At the rear of a servo motor's welded stack of 0.5 mm steel sheets, this plate gives the rear bracket a true seat; 3,000 are needed a year. The stack is 146 mm square with 25 mm corner notches, its top flat stands 0.4 mm higher from x = 2 to the notch at x = 48, and its 76 mm bore is the centring datum; winding up to 130 mm across passes through the plate, and the bracket has a 137.96 mm spigot 2.5 mm long and a 3 mm pin at (-34.5, 69) that stands out 2.5 mm. M6 bolts pass at (40, 63) and its quarter turns with 8 kN each, and M5 screws at (-40, 63) and its quarter turns must find thread here, pull 4 kN each and carry the earth connection into the stack.

A stack of thin sheets holds threads poorly and burrs when it is bored, so a solid plate carries both threads and register. Mild steel S235 welds readily to the sheets and conducts earth to them.

The outline is laser-cut from 6 mm plate. After welding, the face is cut to leave 5.5 mm, and the register is bored to 138 mm with the stack held by its own bore. Weld distortion is thus cut away, and the spigot has 0.04 mm of play across its diameter.

The register is 3 mm deep, so the spigot never bottoms. Below it a 136 mm bore clears the winding. The M6 holes are 6.6 mm and the pin hole 3.2 mm, because the pin only sets the angle.

The M5 threads use the full 5.5 mm. At 4 kN, their shear is about 4000 / (0.75 x π x 5 x 5.5) = 62 MPa.

CAD program (OpenSCAD, mm):

```openscad
// Rear end plate.

$fn = 96;

BODY = 146;
FLAT = 96;  // between two corner channels
CHANNEL_R = 11;
EDGE_R = 1.2;
EAR = [40, 63];  // the bolt holes beside the channels
DOWEL_AT = [-34.5, 69];
DOWEL_D = 3;
DOWEL_PLAY = 0.2;  // the spigots centre, the dowels only clock
REGISTER_D = 138;
TIE_HOLE_D = 6.6;
SCREW_HOLE_D = 10;
// faces and registers are cut on the welded stack, from its bore
PLATE_T = 5.5;
PLATE_BORE = 136;
PLATE_CHAMFER = 0.4;
REGISTER_L = 3;
// a step along the top flat
STEP_FROM = 2;
STEP_H = 0.4;

eps = 0.01;

// A child, and the same a quarter turn further each time.
module pinwheel(at) {
    for (a = [0:90:270])
        rotate(a) translate(at) children();
}

module through_hole(d) {
    translate([0, 0, -eps]) cylinder(d = d, h = PLATE_T + 2 * eps);
}

module channel() {
    near = FLAT / 2 + CHANNEL_R;
    far = FLAT / 2 + BODY - CHANNEL_R;
    hull()
        for (x = [near, far], y = [near, far])
            translate([x, y]) circle(CHANNEL_R);
}

// What a fillet takes off a corner that points to +x and +y.
module edge_round() {
    translate([-EDGE_R, -EDGE_R])
        difference() {
            square(EDGE_R + eps);
            circle(EDGE_R);
        }
}

// The square with a channel in each corner. The top flat is raised in part.
module body_outline() {
    difference() {
        union() {
            square(BODY, center = true);
            translate([STEP_FROM, 0])
                square([FLAT / 2 - STEP_FROM, BODY / 2 + STEP_H]);
        }
        for (a = [0:90:270])
            rotate(a) {
                channel();
                translate([FLAT / 2, BODY / 2 + (a == 0 ? STEP_H : 0)]) edge_round();
                mirror([1, 0]) translate([FLAT / 2, BODY / 2]) edge_round();
            }
    }
}

// Register for the bracket's spigot
module register_cut() {
    register = REGISTER_D / 2;
    c = PLATE_CHAMFER;
    rotate_extrude($fn = 360)
        polygon([
            [0, -eps],
            [PLATE_BORE / 2, -eps],
            [PLATE_BORE / 2, PLATE_T - REGISTER_L],
            [register, PLATE_T - REGISTER_L],
            [register, PLATE_T - c],
            [register + c + eps, PLATE_T + eps],
            [0, PLATE_T + eps]
        ]);
}

// z = 0 lies on the sheets
difference() {
    linear_extrude(PLATE_T) body_outline();
    register_cut();

    // Tie bolts and dowel
    pinwheel(EAR) through_hole(TIE_HOLE_D);
    translate([DOWEL_AT[0], DOWEL_AT[1], PLATE_T - REGISTER_L])
        cylinder(d = DOWEL_D + DOWEL_PLAY, h = REGISTER_L + eps);

    // the housing screws earth the stack
    pinwheel([-EAR[0], EAR[1]]) through_hole(SCREW_HOLE_D / 2);
}
```
